Design the tip of a drone's left front arm: it closes the hollow arm, holds a lamp and shades the lamp from above. The arm is a teardrop tube, 48 mm wide and 24 high with 1.3 mm walls, round at the front and closing at 8 degrees per flank toward the rear; from its end face and middle, the wall of a motor well blocks the bore 9.3 mm inside, from 4 above the middle upward, the lamp's two leads pass below it, and a 2.2 mm thread-forming screw enters from below, 4.5 inside and 12 toward the front edge. The lamp board, 16 x 10 x 1 mm, stands upright across the arm, 1 below the middle, with solder joints 5.5 to each side, and a glued lens forms the skin from 9 mm beyond the end outward, below a line that starts 4.6 above the middle and falls at 10 degrees. It carries only its own weight and air load, in dry weather, and 100 are made a year.

The shape is a closed, curved shell with a spigot and a bulkhead, all different in section. Printing it in PA12 powder needs no mould, and paint finishes it.

A 9 mm spigot slides into the arm with 0.1 mm of play and stops 0.3 mm short of the motor well. Its wall is 1 mm, and a chamfer leads it in. A 5 mm post inside, with a 1.8 mm pilot hole, takes the screw.

Outside, the shell starts 0.3 mm larger than the arm all round, which hides small mismatches at the joint, and tapers to a small blunt tip 25.5 mm beyond it. The tip rises as it narrows, so the lens below faces outward and down, with the upper shell as its visor. The cut for the lens leaves 0.1 mm for glue.

A 1.3 mm bulkhead carries the lamp board 4 mm beyond the arm's end. Two 6 mm holes through it clear the solder joints and pass the leads.

CAD program (build123d, mm):

```python
"""Left pod. x runs outward along the arm, whose end face lies at x = 286; y runs toward the rear, and z up from the arm's middle."""

import math
from functools import cache
from build123d import *

WALL = 1.3
BOND = 0.1  # glue line
LEAD = 0.3  # lead-in chamfer
PILOT = 1.8
ARM_W = 48
ARM_H = 24
ARM_TAPER = 8
ARM_CORNER = 3
ARM_END = 286
POD = [(ARM_END, -24.3, 24.3, -12.3, 12.3, 8), (296, -23, 23.5, -11.3, 10.8, 7), (304, -18, 20, -8.5, 8, 5), (309, -11.5, 17, -4.5, 5.6, 3), (311.5, -6, 15, 0, 3.8, 1)]  # along the arm, leading edge, trailing edge, low, high, taper
POD_ROOM = [(290, -22.4, 22.5, -10.5, 10.3, 8), (297, -20.8, 21.6, -9.5, 8.9, 7), (303, -17, 18.8, -7.3, 6.8, 5), (307, -12.5, 16.4, -4.4, 5, 3)]
LENS_U, VISOR_Z, VISOR_SLOPE = 295, 4.6, 10
POD_SPIGOT, POD_SCREW, LAMP_U = 9, (281.5, -12), POD_ROOM[0][0]
LAMP_LEAD = 5.5


def polar(r, degrees):
    return r * math.cos(math.radians(degrees)), r * math.sin(math.radians(degrees))


def across(width):
    return -width / 2, width / 2


def rod(at, way, d, length):
    return Solid.make_cylinder(d / 2, length, Plane(at, z_dir=way))


def teardrop(lead, trail, low, high, taper=ARM_TAPER, corner=ARM_CORNER):
    """The section of an arm: round in front, its flanks closing toward a blunt trailing edge."""
    r, middle = (high - low) / 2, (high + low) / 2
    rise, run = polar(r, taper)
    start = lead + r + run
    tail = rise - (trail - start) * math.tan(math.radians(taper))
    with BuildSketch() as section:
        with BuildLine():
            FilletPolyline((start, middle + rise), (trail, middle + tail), (trail, middle - tail), (start, middle - rise), radius=min(corner, 0.7 * tail))
            ThreePointArc((start, middle - rise), (lead, middle), (start, middle + rise))
        make_face()
    return section.sketch.face()


def arm_section(grow=0):
    return teardrop(-ARM_W / 2 - grow, ARM_W / 2 + grow, -ARM_H / 2 - grow, ARM_H / 2 + grow, corner=max(ARM_CORNER + grow, 1))


def bar(start, end, grow=0):
    """The arm's section, grown all round, from start to end along x."""
    return Solid.extrude(Plane.YZ.offset(start) * arm_section(grow), (end - start, 0, 0))


def lofted(rows):
    return Solid.make_loft([(Plane.YZ.offset(u) * teardrop(*row)).outer_wire() for u, *row in rows])


def lens_room(grow=0):
    with BuildPart() as room:
        with BuildSketch(Plane.XZ):
            Polygon((LENS_U - grow, -20), (LENS_U - grow, VISOR_Z + grow), (LENS_U + 20, VISOR_Z + grow - 20 * math.tan(math.radians(VISOR_SLOPE))), (LENS_U + 20, -20), align=None)
        extrude(amount=30, both=True)
    return room.part


@cache
def make_left_pod():
    with BuildPart() as pod:
        add(lofted(POD))
        add(lens_room(BOND), mode=Mode.SUBTRACT)
        add(bar(ARM_END - POD_SPIGOT, ARM_END, -WALL - BOND))
        chamfer(pod.faces().sort_by(Axis.X)[0].edges(), LEAD)
        add(bar(ARM_END - POD_SPIGOT, LAMP_U - WALL, -2 * WALL + 0.2), mode=Mode.SUBTRACT)
        add(lofted(POD_ROOM), mode=Mode.SUBTRACT)
        add(rod((*POD_SCREW, -ARM_H / 2 + 2), (0, 0, 1), 5, 5.5))
        add(rod((*POD_SCREW, -ARM_H / 2), (0, 0, 1), PILOT, 8), mode=Mode.SUBTRACT)
        add([rod((ARM_END, y, -1), (1, 0, 0), 6, 6) for y in across(2 * LAMP_LEAD)], mode=Mode.SUBTRACT)  # for the lamp's lead
    return pod.part


result = make_left_pod()
```
